In a pallet robot's lifting frame, each fork is joined to an upright heel plate. This piece stands on the inner side of a fork's root, holds one end of a crank shaft and stiffens the upright. Datum: x from the robot's front, z from the floor, forks lowered, in mm.

- Crank shaft: 25 diameter at x 674, z 52. It pushes toward the fork tips with 14 kN on this piece.
- Fork: its end face is at x 745, z 24 to 85; its top is at z 85 from there rearward.
- Heel plate: front face at x 844.
- Top beam: underside at z 615, from x 690 to 844.
- Bending in the upright: 0.4 kN m at z 170, falling to nothing at the beam.
- The fixed chassis ends at x 644. Stay above z 20.
- A harness and hoses need the space ahead of the upright, so leave it open.
- −30 °C; 120 a year.

Shaft, fork, heel plate and beam all meet this piece in one plane, so a single flat plate can link them. I use 12 mm S355J2, for the cold, laser cut with the shaft hole at 24 mm and welded in, and ream the hole in line afterwards to the 25 mm drawn.

The foot wraps the shaft with its edge 23 mm in front of the centre. It butts against the fork's end and runs on along its top, so the shaft's push goes straight into the fork. The bearing pressure is 14,000/(25 × 12) = 47 MPa.

Above the fork the plate becomes a rib on the heel plate. It is 50 mm deep at z 170, where 0.4 kN m on 12 × 50²/6 = 5,000 mm³ gives 80 MPa even without help from the heel plate. The moment fades upward, so the rib tapers to 25 mm at the beam and leaves the space in front free. A 60 mm radius leads from foot to rib, because a sharp corner there would sit at the highest stress.

The part in build123d (millimetres):

```python
"""Inner lug. Runs up the heel plate as a rib, and takes its share of the fork's moment to the top beam."""

from build123d import *

LUG_T = 12
FORK_TOP = 85
FORK_X = (745, 1930)
HEEL_X = 850
HEEL_T = 6
HEEL_FACE = HEEL_X - HEEL_T
TOP_BEAM_Z = 615
HEEL_RIB = 50
CRANK_PIVOT = (674, 52)


def outline(*corners, mode=Mode.ADD):
    """Sketches a polygon; a third number rounds that corner."""
    with BuildSketch() as shape:
        Polygon(*[corner[:2] for corner in corners], align=None)
        for corner in corners:
            if len(corner) > 2:
                fillet(shape.vertices().sort_by_distance((*corner[:2], 0))[0], corner[2])
    add(shape.sketch, mode=mode)


def holes(d, points):
    with Locations(*points):
        Circle(d / 2, mode=Mode.SUBTRACT)


def crank_foot():
    """The corners round the crank shaft and over the fork's root."""
    x, z = CRANK_PIVOT
    return (x - 23, z + 40), (x - 23, z - 24, 20), (FORK_X[0], z - 24), (FORK_X[0], FORK_TOP), (HEEL_FACE, FORK_TOP)


with BuildPart() as lug:
    with BuildSketch(Plane.XZ):
        outline(*crank_foot(), (HEEL_FACE, TOP_BEAM_Z), (HEEL_FACE - HEEL_RIB / 2, TOP_BEAM_Z), (HEEL_FACE - HEEL_RIB, 170, 60))
        holes(25, [CRANK_PIVOT])
    extrude(amount=LUG_T / 2, both=True)

result = lug.part
```
